This part carries a small servo motor inside a robot's elbow and lets its belt be tensioned. Sizes are from the driven axis, u sideways and v up.

- Motor: axis at v = 49.6; 60 mm square frame, pilot 50 mm across and 2.5 mm high, four M4 on a 70 mm circle at 45°; 1.7 kg.
- Supports: two blocks 12 mm wide at u = ±35, each with M4 threads at v = 12 and 36. The belt runs between them.
- Belt: pulls the shaft toward v = 0 with about 100 N; needs 1.5 mm of adjustment each way.
- A cable sleeve, 26.6 mm across, turns on the driven axis and reaches into this plane.
- Motor and part go in together through an opening 86 wide and 78 high, with 7 mm corners.
- Above v = 60 only 63.5 mm of width is free, up to a lid at v = 83.
- Dry, indoors. 300 a year.

Everything here lies in one plane, so a flat laser-cut plate is enough. I take 3 mm DC01: it is cheap, and thicker than the motor's 2.5 mm pilot, which therefore doesn't stand out on the pulley side.

The way in sets the outline. At 82 × 75.6 mm the plate just passes the 86 × 78 opening, and its corners follow those of the opening. Above the shoulders it narrows to 60 mm, because the roof closes in there.

The four support holes are slots with 3 mm between end centres, upright like the belt's pull, which gives the ±1.5 mm. The pilot hole is 50.4 mm. A 33 mm round notch in the lower edge clears the cable sleeve by 3.2 mm, and still by 1.7 mm with the motor at its lowest. Between notch and pilot hole 7.9 mm of metal remain. The plate is tumbled and zinc plated.

The model, in OpenSCAD:

```openscad
/* J4 motor plate. */

$fn = 96;

CLEAR_4 = 4.5;
THICK = 3;

SMALL_PILOT = 50;
SMALL_PCD = 70;
J4_MOTOR = [0, 49.6];
J4_PLATE = [[-35, 10, 6], [35, 10, 6], [35, 43, 6], [38, 58, -8], [24, 73.6, 6], [-24, 73.6, 6], [-38, 58, -8], [-35, 43, 6]];
J4_BLOCKS = [-35, 35];
BLOCK_THREADS = [12, 36];
PLATE_SLOT = 3;
notch = 33;

ARC_STEPS = 24;

function polar(radius, angle, centre = [0, 0]) = centre + radius * [cos(angle), sin(angle)];

// Evenly spaced points on a pitch circle.
function ring(pcd, count, start = 0, centre = [0, 0]) =
    [for (k = [0 : count - 1]) polar(pcd / 2, start + 360 * k / count, centre)];

// Direction from the centres to the common tangent of two circles; a negative radius curves inwards.
function outward(a, b) =
    atan2(b[1] - a[1], b[0] - a[0]) - acos((a[2] - b[2]) / norm([b[0] - a[0], b[1] - a[1]]));

// Signed turn between two directions, the short way round.
function turn(from, to) = (to - from + 900) % 360 - 180;

// The face inside a row of circles and their common tangents.
module contour(circles) {
    n = len(circles);
    polygon([
        for (i = [0 : n - 1])
            let (
                c = circles[i],
                from = outward(circles[(i + n - 1) % n], c),
                sweep = turn(from, outward(c, circles[(i + 1) % n]))
            )
            for (k = [0 : ARC_STEPS])
                polar(c[2], from + sweep * k / ARC_STEPS, [c[0], c[1]])
    ]);
}

// Round holes in the sketch.
module holes(points, d) {
    for (p = points)
        translate(p) circle(d = d);
}

module slot(length, d) {
    hull()
        for (v = [-length / 2, length / 2])
            translate([0, v]) circle(d = d);
}

linear_extrude(THICK)
    difference() {
        contour(J4_PLATE);
        holes([J4_MOTOR], SMALL_PILOT + 0.4);
        holes(ring(SMALL_PCD, 4, 45, J4_MOTOR), CLEAR_4);
        holes([[0, 0]], notch);
        for (u = J4_BLOCKS, v = BLOCK_THREADS)
            translate([u, v]) slot(PLATE_SLOT, CLEAR_4);
    }
```
